Coolant has to run round the outside of a 2500 mm barrel and give its heat to the skin. Your part is half of one such ring; two halves are welded end to end.

Datum is the barrel's axis and the ring's mid-plane. Coolant enters or leaves through an 8 mm stub that comes radially from inside, half way along your part and 3 mm forward of the mid-plane. On some rings a weld seam in the skin lies 11 mm aft of the mid-plane and must be covered. Doors open as close as 16 mm to the mid-plane on either side.

The ring must be leak-tested before it goes on the barrel, and must sit tight there afterwards. It sees vacuum, sunlight and shadow. Thirty-two a year.

Flat tube suits this better than round, since a wide face passes heat to the skin. I take 25 × 10 mm with 1.5 mm walls, in aluminium 6063, rolled to a half circle with its wide side on the barrel.

The 25 mm width reaches 12.5 mm each way: enough to cover the seam at 11 mm, and clear of the doors at 16.

The inside radius is 1250.05 mm, practically the barrel's own. The finished ring goes on warm: 130 K of heating opens its 2500 mm diameter by about 7.6 mm, and it shrinks back as it cools. So it can be welded and leak-tested on the bench first.

Shrinking alone doesn't make it sit tight. As drawn, the cold ring stands 0.05 mm clear of the skin all round, which in vacuum passes next to no heat, and coolant that keeps it 10 K warmer than the skin opens the gap by another 0.3 mm. So the halves must be trimmed to the barrel's measured girth before they are welded, and the cooled ring stitch-welded to the skin along its edges, clear of the doors. The stitches hold it and carry the heat. Test it for leaks again after them, since the tube's wall is only 1.5 mm.

One 8.1 mm hole in the inner wall takes the stub. As it lies half way along, coolant splits evenly both ways round.

CAD program (CadQuery, mm):

```python
"""Radiator tube. Half a ring. Coolant enters each ring from the manifold at +y, runs round both ways and leaves at -y.
The halves are fitted to the barrel's girth, then welded all round and leak-tested on the bench; the ring slides on at 150 C, 7.6 mm larger across, and is stitch-welded to the skin once cold."""

import cadquery as cq

BARREL_R = 1250
RING_SECTION = (10, 25, 1.5)
COOLANT_D = 8
STUB_Z = -3

RING_R = BARREL_R + 0.05

high, wide, t = RING_SECTION


def half_ring(high, wide, corner_r):
    section = cq.Sketch().rect(high, wide).vertices().fillet(corner_r)
    return (
        cq.Workplane("XZ")
        .center(RING_R + RING_SECTION[0] / 2, 0)
        .placeSketch(section)
        .revolve(180, (-RING_R - RING_SECTION[0] / 2, 0, 0), (-RING_R - RING_SECTION[0] / 2, 1, 0))
    )


tube = half_ring(high, wide, 2 * t).cut(half_ring(high - 2 * t, wide - 2 * t, t))

bore = (
    cq.Workplane("XZ", origin=(0, RING_R + 2 * t, STUB_Z))
    .circle((COOLANT_D + 0.1) / 2)
    .extrude(3 * t)
)

result = tube.cut(bore)
```
